- Keeps the 90 stacked sheets of a motor's rotor core pressed against a collar on the shaft.
- Shaft: ground seat, 30 across, reaching 7 mm behind the core's end face. No keyway under the ring.
- Core: 63 across. Magnets are glued round it afterwards from outside, so nothing may stand above 63.
- A fixed board begins 13 mm behind the core.
- Load: allow 2 kN for the spring of the pressed sheets. The motor's torque goes through a key and doesn't reach the ring.
- Turns at 1500 rpm and gets as hot as the rotor; must not creep or work loose.
- One per motor, 10,000 a year.

A nut would need a thread and a lock on the shaft. A plain ring with a shrink fit needs neither, and it stays balanced. I turn it from free-cutting bar and grind the bore, since the fit is the whole function.

The bore is 29.96 on a 30 mm seat. With 60 outside, the pressure is 210,000 × 0.04 / 60 × 0.75 = 105 MPa. Over the 5 mm between the chamfers, at a friction of 0.12, it holds about 5.9 kN, nearly three times what the sheets ask. Ring and shaft are both steel, so heat doesn't loosen the fit.

The outside stays 1.5 mm below the magnets' bed all round. At 6 mm thick the ring ends within the 7 mm of ground seat. Chamfers of 0.5 help it onto the shaft.

The model, in build123d:

```python
"""Clamp ring."""

from math import radians, sin, tan
from build123d import *

CORE_SEAT_D = 30
RING_D, RING_T, CORE_GRIP = 60, 6, 0.04  # sheets and ring are shrunk onto the shaft


def outline(corners, plane=Plane.XY):
    """A closed sketch through corners (u, v) or (u, v, fillet radius)."""
    if sum(a[0] * b[1] - a[1] * b[0] for a, b in zip(corners, corners[1:] + corners[:1])) < 0:
        corners = corners[::-1]
    points, turns, edges = [Vector(*c[:2]) for c in corners], [], []
    for k, (point, corner) in enumerate(zip(points, corners)):
        if len(corner) == 2:
            turns.append([point])
            continue
        back, on = ((p - point).normalized() for p in (points[k - 1], points[(k + 1) % len(points)]))
        half = radians(back.get_angle(on)) / 2
        leg, rise = corner[2] / tan(half), corner[2] / sin(half) - corner[2]
        turns.append([point + back * leg, point + (back + on).normalized() * rise, point + on * leg])
    for turn, following in zip(turns, turns[1:] + turns[:1]):
        if len(turn) == 3:
            edges.append(Edge.make_three_point_arc(*turn))
        edges.append(Edge.make_line(turn[-1], following[0]))
    return plane * Face(Wire(edges))


def section(corners):
    """Half section (radius, z) of a body of revolution."""
    return outline(corners, Plane.XZ)


def window(u0, u1, v0, v1, radius=None):
    return [(u, v, radius) if radius else (u, v) for u, v in ((u0, v0), (u1, v0), (u1, v1), (u0, v1))]


def ring(inner_d, outer_d, z0, z1):
    return section(window(inner_d / 2, outer_d / 2, z0, z1))


inner_d = CORE_SEAT_D - CORE_GRIP
outer_d = RING_D
height = RING_T
edge = 0.5

with BuildPart() as part:
    revolve(ring(inner_d, outer_d, 0, height), Axis.Z)
    if edge:
        chamfer(part.edges().filter_by(GeomType.CIRCLE), edge)

result = part.part
```
